Three heater wires share one earthed post, and a single part should hold them all. Zero is a shoulder on the post, with heights towards its tip at 8.5 mm.

The post is 5.78 to 5.79 mm across. The wires are 2 mm thick, lie along the post touching it, 120° apart, and run through the part. Each is pressed radially by an M3 x 8 screw with 440 N. If one screw slackens, the other two wires must stay pressed.

Midway between these wires stand three live ones, also 2 mm thick, 11 mm from the axis; keep at least 1 mm away. The port's wall is at 17.4 mm radius, and the screw heads need that room. Gloved hands feed new wires in from the tip side.

Vacuum, 350 °C bakes, hot wires above. 300 a year.

Three equal forces at 120° balance on the post, so one block can serve all three wires. It is 304L, milled, then cross-drilled and tapped in a jig.

The bore is reamed to 5.80 mm. With about 0.02 mm of play, the block bears on the post as soon as one screw slackens, and the other two keep pressing.

From the bore run three round-ended notches, 2.4 mm wide, one for each wire. The outline is a triangle with its corners rounded off at 8.5 mm radius. The corners give each screw 3.4 mm of thread. The flats lie 6.5 mm from the axis and face the live wires, 3.5 mm away.

At 7 mm long it fits below the post's tip with 1 mm left above the shoulder. The notches are countersunk at both ends, so wires find their way in and the block goes on either way up.

CAD program (CadQuery, mm):

```python
"""Triangular clamp. The origin is on the post's axis at the block's mid-height, 4.5 mm above the post's shoulder; Z points to the tip."""

import math

import cadquery as cq

WAYS = 3
WIRE_D = 2
WIRE_LEAD_IN = 0.5  # countersinks that find a new filament's legs
CLAMP_D = 17
CLAMP_FLAT = 6.5
CLAMP_L = 7
NOTCH_W = 2.4
CLAMP_BORE, CLAMP_PLAY, CLAMP_EDGE = 5.8, 0.02, 0.3
TIP_D = CLAMP_BORE - CLAMP_PLAY
NOTCH_AT, NOTCH_MOUTH = (TIP_D + WIRE_D) / 2, NOTCH_W + 2 * WIRE_LEAD_IN
SCREW_D = 3

triangle = (
    cq.Workplane("XY")
    .polygon(WAYS, 2 * CLAMP_FLAT / math.cos(math.pi / WAYS))
    .extrude(CLAMP_L / 2, both=True)
)
clamp = (
    cq.Workplane("XY")
    .circle(CLAMP_D / 2)
    .extrude(CLAMP_L / 2, both=True)
    .intersect(triangle)
    .edges("not |Z")
    .chamfer(CLAMP_EDGE)
)

bore = (
    cq.Sketch()
    .circle(CLAMP_BORE / 2)
    .parray(NOTCH_AT / 2, 0, 360, WAYS)
    .slot(NOTCH_AT, NOTCH_W)
    .reset()
    .clean()
)
clamp = clamp.cut(cq.Workplane("XY").placeSketch(bore).extrude(CLAMP_L / 2, both=True))

for side in (1, -1):  # it goes on either way up
    cone = cq.Solid.makeCone(
        NOTCH_MOUTH / 2,
        0,
        NOTCH_MOUTH / 2,
        pnt=cq.Vector(0, 0, side * CLAMP_L / 2),
        dir=cq.Vector(0, 0, -side),
    )
    clamp = clamp.cut(
        cq.Workplane("XY")
        .polarArray(NOTCH_AT, 0, 360, WAYS)
        .eachpoint(lambda loc: cone.moved(loc))
    )

screw = cq.Workplane("YZ").circle(SCREW_D / 2).extrude(CLAMP_D)
for i in range(WAYS):
    clamp = clamp.cut(screw.rotate((0, 0, 0), (0, 0, 1), i * 360 / WAYS))

result = clamp
```
